- Covers the 230 V terminals of a 24 V power supply. The deck above lifts off by hand, so a finger of 12 mm must not reach them, and the cover must need a tool.
- Datum: the supply's middle, on the face of the steel rail that carries it; v runs along the rail toward the mains end, u across it.
- Supply: body 98 mm wide, 38 mm high, ending at v = 99.5. Its foot plate, equally wide, runs on to v = 115.
- The terminals open away from the rail and endward, between v = 85.5 and 99.5.
- A 5.7 mm cable leaves the end at u = −20, 28 mm off the rail's face. It is connected before the cover goes on.
- The rail is 40 mm wide, can be tapped, and is free to v = 200.
- The supply needs most of its case bare for cooling.
- 12 a year.

A dozen small boxes a year do not pay for a mould, so this one is printed from filament. ABS V0 insulates and does not keep burning beside mains terminals.

The box slips over the supply's end with 0.3 mm of play at the sides and top. It overlaps the body by 27.5 mm, which covers the terminals and leaves over 170 mm of the case bare. The supply's own foot plate closes the underside.

The end wall has a slot for the cable, open at the foot, so the cover goes on after wiring. It is 10 mm wide: the 5.7 mm cable passes easily, a 12 mm finger does not.

A lug 30 mm wide lies on the 40 mm rail beyond the box and takes one M4 screw. The snug fit on the supply stops the cover turning about it.

Walls are 2.5 mm. It is printed lid down, so the box needs no support inside; only the lug does.

The part in OpenSCAD (millimetres):

```openscad
// Supply shroud.
// Screwed over the supply's mains terminals, as the deck above lifts off by hand.

$fn = 96;
eps = 0.01;

SHROUD_WALL = 2.5;
SUPPLY_SHROUD = [98.6, [72, 115.5], 38.3];  // the room inside the cover of its mains terminals
SUPPLY_MAINS_U = -20;
SUPPLY_SHROUD_SCREW = [0, 128];
CLEARANCE = 4.5;  // for an M4 button screw

w = SUPPLY_SHROUD[0];
start = SUPPLY_SHROUD[1][0];
end = SUPPLY_SHROUD[1][1];
depth = SUPPLY_SHROUD[2];
t = SHROUD_WALL;

function about(middle, size) = [middle - size / 2, middle + size / 2];

module block(x, y, z) {
    translate([x[0], y[0], z[0]])
        cube([x[1] - x[0], y[1] - y[0], z[1] - z[0]]);
}

module supply_shroud() {
    difference() {
        union() {
            block(about(0, w + 2 * t), [start, end + t], [0, depth + t]);
            block(about(0, 30), [end, end + 22], [0, t]);
        }
        block(about(0, w), [start - eps, end], [-eps, depth]);
        block(about(SUPPLY_MAINS_U, 10), [end - eps, end + t + eps], [-eps, depth - 4]);  // way for the cable

        // Clearance hole for the screw
        translate([SUPPLY_SHROUD_SCREW[0], SUPPLY_SHROUD_SCREW[1], -eps])
            cylinder(d = CLEARANCE, h = t + 2 * eps);
    }
}

supply_shroud();
```
